Three planet gears in a robot joint run on pins 6.016 mm across on a 30 circle, which stand in an output flange; this part supports the pins' free ends and turns with the flange. From the flange's rear face, each planet is 21 across and 9 wide between two 0.5 shims, a sun gear 11 across runs through the middle, the ring gear's teeth leave 49, a fixed roof lies at 14.5, and the flange has three M3 threads on 33, midway between the pins; the part also presses on a clamp sleeve, 40.1 to 43.5 across, that stands 0.04 proud of that face. The pins pass on 37 N m at peak, in grease, and the joint is built 1,500 times a year.

A pin held at one end would tilt under its planet, so the cage gives each a second seat in a roof 3.3 thick. At peak a pin carries 37/(3 × 0.015) = 822 N. Half of that on 6 x 3.3 mm is 21 MPa, easy for 7075-T6.

I turn a ring 46 across, 16 in the bore and 13.5 high, and mill three pockets 22 wide from the flange side. They leave 0.5 round each planet and are 10.2 deep: planet, two shims and 0.2 of play. The round pocket ends suit the cutter.

Three posts remain between the pockets. They stand on the flange and the sleeve, and the M3 screws pass through them with at least 3.1 of metal beside each hole. The heads lie in counterbores 3.1 deep, below the cage's rear face. The pin holes are reamed with the flange screwed on, and the two stay together as a marked pair. Tumbling removes the burrs.

CAD program (build123d, mm):

```python
"""Planet cage."""

from math import cos, radians, sin
from build123d import *

def polar(radius, angle):
    return radius * cos(radians(angle)), radius * sin(radians(angle))


def circle_of(diameter, count, start=0):
    return [polar(diameter / 2, start + 360 * i / count) for i in range(count)]


def height(steps, count=None):
    """Turned faces are lists of (diameter, length), from the bottom up: the height of the first so many."""
    return sum(length for _, length in steps[:count])


CLEAR = {2: 2.4, 2.5: 2.9, 3: 3.4}
EDGE = 0.2
LEAD_IN = (0.4, 0.7)  # 30 degrees, where pieces meet unseen
MODULE = 0.5
SUN_TEETH, PLANET_TEETH, PLANETS = 20, 40, 3
PIN_CIRCLE = MODULE * (SUN_TEETH + PLANET_TEETH)
PIN_HOLES = circle_of(PIN_CIRCLE, PLANETS)
PIN_D = 6
PLANET_W = 9
PLANET_PLAY = 0.2
SHIM_T = 0.5
PIN_SEAT_D = PIN_D - 0.01
CAGE_D, CAGE_H, CAGE_POCKET = 46, 13.5, 22
CAGE_GAP = PLANET_W + 2 * SHIM_T + PLANET_PLAY
CAGE_OUT, CAGE_IN = [(CAGE_D, CAGE_H)], [(16, CAGE_H)]
CAGE_HOLES = circle_of(33, PLANETS, 60)
CAGE_COUNTERBORE = (6, 3.1)


def stairs(steps, inside=False, leads=()):
    """The (radius, z) outline of a turned face from the bottom up, its outer corners chamfered; leads numbers the faces that have a lead-in."""
    side, points, z = -1 if inside else 1, [], 0
    for i, (d, length) in enumerate(steps):
        for other, at, way in ((i - 1, z, 1), (i + 1, z + length, -1)):
            proud = other in (-1, len(steps)) or side * (d - steps[other][0]) > 4 * EDGE
            across, along = LEAD_IN if max(i, other) in leads else (EDGE, EDGE)
            points += [(d / 2 - side * across, at), (d / 2, at + way * along)][::way] if d and proud and length > 2 * EDGE else [(d / 2, at)]
        z += length
    return points


def half_section(outside, inside=None, leads=(), bore_leads=()):
    with BuildSketch(Plane.XZ) as section:
        Polygon(*stairs(outside, False, leads), *stairs(inside or [(0, height(outside))], True, bore_leads)[::-1], align=None)
    return section.sketch


def at(places, z):
    return [Pos(x, y, z) for x, y in places]


def cage_pocket_face():
    with BuildSketch() as pocket:
        SlotCenterPoint((CAGE_D / 2 - 3, 0), PIN_HOLES[0], CAGE_POCKET)
    return pocket.sketch


with BuildPart() as cage:
    revolve(half_section(CAGE_OUT, CAGE_IN), Axis.Z)
    with BuildSketch():
        with PolarLocations(0, PLANETS):
            add(cage_pocket_face())
    extrude(amount=CAGE_GAP, mode=Mode.SUBTRACT)
    with Locations(PIN_HOLES):
        Hole(PIN_SEAT_D / 2)
    with Locations(at(CAGE_HOLES, CAGE_H)):
        CounterBoreHole(CLEAR[3] / 2, CAGE_COUNTERBORE[0] / 2, CAGE_COUNTERBORE[1])

result = cage.part
```
